- Middle housing of a 1.5 kW servo motor: holds the stator, joins two end brackets and sheds heat. 20,000 a year.
- Datum: front joint face and shaft axis. The rear joint is at 110.5 mm.
- Stator: steel, 120.15 ±0.01 mm outside, from 14.5 to 89.5 mm, inserted from the front. It must hold 21.6 N m at 95 °C. A 4 mm notch at its top needs a 3 mm guide pin at 82.5 mm.
- Bracket registers, 5 mm long: 121 mm front, 118 mm rear, sealed by O-rings.
- Four M5 tie bolts on a 134 mm circle, the first 60° from horizontal. One 3 mm pin at each end, 66 mm from the axis at 246°.
- M8 mounting bolts on a 145 mm circle at 45° are tightened from behind. The flange is 130 mm square.
- On top: a connector box with four M3 screws on a 31.8 mm square centred at 86 mm, an M4 earth screw at 65 mm, and three 2 mm leads, 5.8 mm apart, at 103.1 mm.

The section is the same from end to end, so I extrude it in 6063-T6, saw it and bore it. The alloy carries heat well and is ductile enough for the stretch of a shrink fit.

The seat is 120 mm, -0.022/0, which grips the stator by 0.14 to 0.18 mm. Aluminium outgrows steel by 1.37 µm per kelvin here, so about 0.04 mm is left at 95 °C, enough for well over 21.6 N m. The bore steps down from 121 to 120 to 118 mm, so the stator drops in from the front and stops on a 1 mm shoulder.

Notches in the corners, with an 11 mm radius, give a key 9 mm round each mounting bolt's centre. They leave a wall of about 3 mm, which is the most stressed place. Eight 6 mm ways run through the section. Four take the tie bolts, and four mirror them to keep the walls even.

The box screws' holes are blind, 5.9 mm deep. The leads leave by a 4.5 x 17 mm slot. Both sides have two pairs of shallow grooves.

The part in CadQuery (millimetres):

```python
"""Frame, as seen from the shaft end: z = 0 on the front joint face, z toward the shaft end, y up.

Stations such as FRAME_FRONT, STACK_FRONT and EARTH_AT count from the motor's mounting face, 15.5 mm ahead of that joint.
"""

import math
import cadquery as cq

SIDE = 130
FRAME_FRONT = -15.5
FRAME_L = 110.5
LEAD_IN = 0.5
NOTCH_AT, NOTCH_R = 41.5, 11
EDGE_R, SEAM = 1.5, 0.5  # the chamfers on both ends show as seams
GROOVE_PAIRS_APART, GROOVE_PITCH, GROOVE_W, GROOVE_DEEP = 46, 6, 3, 2.5
TIE_PCD = 134
TIE_ANGLE = 60
TIE_WAY_D = 6
FRONT_REGISTER_D, STATOR_SEAT_D, REAR_REGISTER_D = 121, 120, 118
REGISTER_L = 5
LEAD_SLOT_L, LEAD_SLOT_W, LEAD_SLOT_R = 4.5, 17, 2.1
EARTH_AT = -80.5
PIN_D, PIN_L, PIN_PROUD = 3, 6, 2
FRAME_PIN_R = 66
FRAME_PIN_ANGLE = 246
STATOR_PIN_AT = -98
STACK_FRONT, SHEETS, SHEET_T = -30, 150, 0.5
STACK_L = SHEETS * SHEET_T
STACK_REAR = STACK_FRONT - STACK_L
INSULATOR_H = 10.5
STAR_BOARD_AT = STACK_REAR - INSULATOR_H
BOARD_T = 1.6
TERMINAL_LIFT = 1.5
LEAD_AT = STAR_BOARD_AT - BOARD_T - TERMINAL_LIFT
RELIEF_W, RELIEF_DEEP = 2, 0.25
POWER_AT = -101.5
POWER = dict(holes=31.8)


def polar(radius, degrees):
    return radius * math.cos(math.radians(degrees)), radius * math.sin(math.radians(degrees))


def circle_of(diameter, count, start):
    return [polar(diameter / 2, start + 360 * k / count) for k in range(count)]


def corners_of(x, y):
    return [(x, y), (-x, y), (-x, -y), (x, -y)]


TIE_BOLTS = circle_of(TIE_PCD, 4, TIE_ANGLE)
FRAME_PIN = polar(FRAME_PIN_R, FRAME_PIN_ANGLE)
POWER_SCREWS = corners_of(POWER["holes"] / 2, POWER["holes"] / 2)
BOX_TAP_DEEP = 5.9

TIE_WAYS = TIE_BOLTS + circle_of(TIE_PCD, 4, 90 - TIE_ANGLE)  # the second four keep the walls even


def notched_square():
    """The notched square of the frame and the rear bracket."""
    return (
        cq.Workplane("XY")
        .rect(SIDE, 2 * NOTCH_AT)
        .extrude(-FRAME_L)
        .union(cq.Workplane("XY").rect(2 * NOTCH_AT, SIDE).extrude(-FRAME_L))
        .edges("|Z")
        .edges("not(<X or >X or <Y or >Y)")
        .fillet(NOTCH_R)
        .edges("|Z")
        .edges("<X or >X or <Y or >Y")
        .fillet(EDGE_R)
    )


def frame_envelope():
    """The frame without its grooves, chamfered at both ends."""
    return notched_square().faces("|Z").edges().chamfer(SEAM)


def frame_section():
    """The extruded section: the notched square with two pairs of grooves in its left and right sides."""
    middles = [pair * GROOVE_PAIRS_APART / 2 + k * GROOVE_PITCH / 2 for pair in (-1, 1) for k in (-1, 1)]
    grooves = (
        cq.Workplane("XY")
        .pushPoints([(x, y) for x in (-SIDE / 2, SIDE / 2) for y in middles])
        .rect(2 * GROOVE_DEEP, GROOVE_W)
        .extrude(-FRAME_L)
    )
    return (
        notched_square()
        .cut(grooves)
        .edges("|Z")
        .filter(lambda e: abs(e.Center().y) < GROOVE_PAIRS_APART / 2 + GROOVE_PITCH)
        .fillet(0.5)
    )


def frame_bore():
    """Corners of the bore, from the front register over the stator's seat to its shoulder."""
    front, seat = FRONT_REGISTER_D / 2, STATOR_SEAT_D / 2
    return [(front + LEAD_IN, 0), (front, -1), (front, -REGISTER_L - 0.5), (seat, -REGISTER_L - 2)]


seat, rear, shoulder = STATOR_SEAT_D / 2, REAR_REGISTER_D / 2, STACK_REAR - FRAME_FRONT

frame = frame_section().intersect(frame_envelope())
frame = frame.cut(cq.Workplane("XY").pushPoints(TIE_WAYS).circle(TIE_WAY_D / 2).extrude(-FRAME_L))

# both registers, the stator's seat with its shoulder, and the brackets' pins
bore = (
    cq.Workplane("XZ")
    .polyline([
        (0, 0),
        *frame_bore(),
        (seat, shoulder + RELIEF_W),
        (seat + RELIEF_DEEP, shoulder + RELIEF_W),
        (seat + RELIEF_DEEP, shoulder),
        (rear, shoulder),
        (rear, 1 - FRAME_L),
        (rear + LEAD_IN, -FRAME_L),
        (0, -FRAME_L),
    ])
    .close()
    .revolve(360, (0, 0), (0, 1))
)
frame = frame.cut(bore)
for end in (0, -FRAME_L):
    pin = (
        cq.Workplane("XY", origin=(0, 0, end))
        .pushPoints([FRAME_PIN])
        .circle(PIN_D / 2)
        .extrude(PIN_L - PIN_PROUD, both=True)
    )
    frame = frame.cut(pin)

# under the connector box: lead slot, box screws, earth screw and stator pin
top = cq.Plane(origin=(0, SIDE / 2, -FRAME_FRONT), xDir=(0, 0, 1), normal=(0, 1, 0))
lead_slot = (
    cq.Workplane(top)
    .center(LEAD_AT, 0)
    .rect(LEAD_SLOT_L, LEAD_SLOT_W)
    .extrude(-10)
    .edges("|Y")
    .fillet(LEAD_SLOT_R)
)
box_screws = (
    cq.Workplane(top)
    .pushPoints([(POWER_AT + x, y) for x, y in POWER_SCREWS])
    .circle(3 / 2)
    .extrude(-BOX_TAP_DEEP)
)
earth_screw = cq.Workplane(top).center(EARTH_AT, 0).circle(4 / 2).extrude(-10)
stator_pin = cq.Workplane(top).center(STATOR_PIN_AT, 0).circle(PIN_D / 2).extrude(-10)

result = frame.cut(lead_slot).cut(box_screws).cut(earth_screw).cut(stator_pin)
```
